- Short beam under sheet-metal decks in a machine cabinet. Two carry the floor beneath a chiller; a third carries one edge of a shelf.
- It spans 530 mm from front to rear between two 40 mm square slotted members, on their centrelines. Their slots are 8.2 mm wide at the mouth and 20 mm inside.
- The front member has a 7 mm key hole through it on the beam's axis. The rear member has none. Both lie level, except that the shelf beam's front member stands upright.
- The 2 mm sheet lies on top, flush with the rear member. M5 screws enter from above, 9 mm from the front end for the floor, and 125 and 445 mm from it for the shelf.
- Worst load: half of a 40 kg chiller, as 98 N at 55 mm and 98 N at 385 mm from the front end.
- Dry indoor air, 180 a year.

Three beams with screws in different places can be one part if the top face takes a nut anywhere. So I use 40 mm square slotted 6063 profile, sawn to 530 mm and anodised. It has the same height as the rear member, which keeps the sheet flat across that joint.

Each end is tapped M8, 24 mm deep, in the core. A button-head screw in each end slides along the neighbour's slot, so the beam can be moved to its place. The front screw is then tightened through the key hole. The rear one can't be reached, so it is set beforehand to slide closely, and holds that end at its height. The shelf beam's front slot is upright, so there only the tightened screw's grip holds the height. At 10 N m it clamps with about 6 kN, and at a friction of 0.15 holds about 900 N; even the chiller would put only 115 N on that end.

The rear end carries (98 × 55 + 98 × 385)/530 = 81 N. The moment at the rear load is 81 × 145 = 11.7 N m, or about 2 N/mm² on 5.4 cm³. Even with all 196 N at mid-span the beam would sag less than 0.1 mm.

The model, in build123d:

```python
"""Bearer. z runs along it from its front end, and y points up."""

from build123d import *

CELL = 40
HALF = CELL / 2
SLOT_W, SLOT_LIP, SLOT_DEEP = 8.2, 4.5, 12.2  # slot 8, for M5 to M8 slot nuts
SLOT_ROOM, SLOT_KNEE, SLOT_FLOOR = 20, 7.7, 11
CORE_D, CORE_TAP, CORE_KEY_HOLE = 6.8, 24, 7
ANCHOR_D = 20
ANCHOR_DEEP = 16
CLEAR = {3: 3.4, 4: 4.5, 5: 5.5, 6: 6.6, 8: 9}  # clearance holes
CAB_Y = 430
IN_Y = CAB_Y - CELL
WALL_Y = 160  # centreline of the rear member, from the cabinet's middle
X, Y, Z = Vector(1, 0, 0), Vector(0, 1, 0), Vector(0, 0, 1)
UP = (Align.CENTER, Align.CENTER, Align.MIN)
CUT = Mode.SUBTRACT


def at(point, out=Z, across=None):
    """A place whose z points along out. On an upright face its y points up."""
    out = Vector(out).normalized()
    if across is None:
        across = X if abs(out.Z) > 0.999 else Z.cross(out)
    return Plane(Vector(point), Vector(across), out).location


def bosses(points, way, d, long, mode=Mode.ADD):
    with Locations(*[at(p, way) for p in points]):
        Cylinder(d / 2, long, align=UP, mode=mode)


def holes(points, way, d, deep):
    bosses(points, way, d, deep, CUT)


def counterbores(points, way, size, sink, deep):
    holes(points, way, CLEAR[size], deep)
    holes(points, way, CAP_HEAD[size][0] + 1, sink)


def outline(points):
    """A sketch through (x, y) or (x, y, corner radius)."""
    if sum(a[0] * b[1] - a[1] * b[0] for a, b in zip(points, points[1:] + points[:1])) < 0:
        points = points[::-1]
    with BuildSketch() as sketch:
        Polygon(*[p[:2] for p in points], align=None)
        for x, y, radius in [p for p in points if len(p) == 3]:
            fillet(sketch.vertices().sort_by_distance((x, y, 0))[0], radius)
    return sketch.sketch


CAP_HEAD = {3: (5.5, 2.5), 4: (7, 3), 5: (8.5, 4), 6: (10, 5), 8: (13, 6)}  # head, key
ROOM_SIDE = [(SLOT_ROOM / 2, HALF - SLOT_LIP), (SLOT_ROOM / 2, HALF - SLOT_KNEE), (SLOT_FLOOR / 2, HALF - SLOT_DEEP)]
SLOT_SIDE = [(SLOT_W / 2, HALF), (SLOT_W / 2, HALF - SLOT_LIP), *ROOM_SIDE]
SLOT = SLOT_SIDE + [(-x, y) for x, y in SLOT_SIDE[::-1]]
CORNER_VOID = [(12, 12), (18, 12), (18, 18), (12, 18)]


def section(outer, cells, void=None):
    """A slotted section. Each cell is its middle, the turns of its slots from +y, and those of its corner voids from +x +y."""
    slot, corner = outline(SLOT), outline(CORNER_VOID)
    with BuildSketch() as sketch:
        add(outline(outer))
        if void:
            add(outline(void), mode=CUT)
        for middle, slot_turns, corner_turns in cells:
            with Locations(middle):
                Circle(CORE_D / 2, mode=CUT)
            for shape, turns in ((slot, slot_turns), (corner, corner_turns)):
                with Locations(*[Location(middle, turn) for turn in turns]):
                    add(shape, mode=CUT)
    return sketch.sketch


SQUARE_SECTION = section([(x * HALF, y * HALF, 2) for x, y in ((1, 1), (-1, 1), (-1, -1), (1, -1))], [((0, 0), (0, 90, 180, 270), (0, 90, 180, 270))])
BEARER_L = IN_Y + WALL_Y - HALF
long = BEARER_L
anchors = ()
bolts = ()
tapped = (0, BEARER_L)
keys = ()

with BuildPart() as bar:
    extrude(SQUARE_SECTION, amount=long)
    for z in anchors:
        holes([(0, HALF, z)], -Y, ANCHOR_D, ANCHOR_DEEP)
    for z in bolts:
        counterbores([(0, HALF, z)], -Y, 8, SLOT_DEEP, CELL)
    for z in tapped:
        holes([(0, 0, z)], -Z if z else Z, 8, CORE_TAP)
    for z in keys:
        holes([(HALF, 0, z)], -X, CORE_KEY_HOLE, CELL)

result = bar.part
```
